Keep chips out of a gear pump that stands in an oil tank and draws up to 0.66 L/min, and let it draw from well below its own underside. In mm from the centre of that underside, the pump ends in a Ø49.5 spigot 4 high below a Ø54 shoulder, with a 47x1.5 O-ring in a Ø47.6 groove from 1 to 3.2 up; it has a Ø6 inlet at (0,-16), Ø2 drains at (0,0) and (-10.3,0), M3 threads 8 deep at (0,±9), and four screw heads, Ø7.6 and 5 down, on a 40 circle at 45°; the tank's floor is 30 below. The filter is a stainless 100-mesh disc, Ø48 and 0.3 thick, with Ø8 holes round the M3 axes; the part comes off for washing, lives in mineral oil, and 3,000 a year are needed.

All oil enters through the floor of this cup, 13 mm below the pump's underside, so the pump can draw that much deeper. PA6 stands the oil and is moulded straight over the mesh, which then needs no frame or glue.

Two windows lie inside a 42 mm circle, on either side of an 11 mm bar. Their 930 mm² let 11,000 mm³/s pass at 11,000 / 930 = 12 mm/s, before the wires' share. The mesh reaches 3 mm past the windows, where the plastic grips it.

The cup's 50 mm bore squeezes the O-ring by about a fifth, so no unfiltered oil slips past the rim. The mouth flares to 51 mm to lead the ring in.

Two 7.5 mm posts on the bar take the M3 screws and rest on the pump's underside. They end just short of the inlet and leave the drains open. With two screws out, the cup pulls off for washing.

CAD program (CadQuery, mm):

```python
"""Suction strainer. z = 0 is the outside of its floor, 13 below the pump's underside; z points up to the pump."""

from math import radians, tan
import cadquery as cq

WALL = 2.5
DRAFT = 0.5
MESH_T = 0.3
PUMP_D = 54
STRAINER_H = 17
PLUG_H = 4
STRAINER_SCREWS = [(0, -9), (0, 9)]


def lean(height, angle=DRAFT):
    return abs(height) * tan(radians(angle))


def turned(*profile):
    return cq.Workplane("XZ").polyline(profile).close().revolve(360, (0, 0, 0), (0, 1, 0))


def boss(d, z0, z1, taper=0):
    return turned((0, z0), (d / 2, z0), (d / 2 - lean(z1 - z0, taper), z1), (0, z1))


def make_strainer_mesh():
    return (
        cq.Workplane("XY", origin=(0, 0, WALL - MESH_T))
        .circle(PUMP_D / 2 - 3)
        .pushPoints(STRAINER_SCREWS)
        .circle(4)
        .extrude(MESH_T)
    )


strainer = boss(PUMP_D, STRAINER_H, 0, 1).faces("<Z").edges().fillet(1)
strainer = strainer.cut(boss(PUMP_D - 4, STRAINER_H, WALL, 1))
strainer = strainer.cut(boss(PUMP_D - 3, STRAINER_H, STRAINER_H - 1.5, 30))

openings = (
    cq.Workplane("XY")
    .circle(PUMP_D / 2 - 6)
    .extrude(WALL)
    .cut(cq.Workplane("XY").rect(11, PUMP_D).extrude(WALL))
)
strainer = strainer.cut(openings)

for x, y in STRAINER_SCREWS:
    strainer = strainer.union(
        boss(7.5, WALL, STRAINER_H - PLUG_H, DRAFT).translate((x, y, 0))
    )
    strainer = strainer.cut(boss(3.6, STRAINER_H, 0, DRAFT).translate((x, y, 0)))

result = strainer.cut(make_strainer_mesh())
```
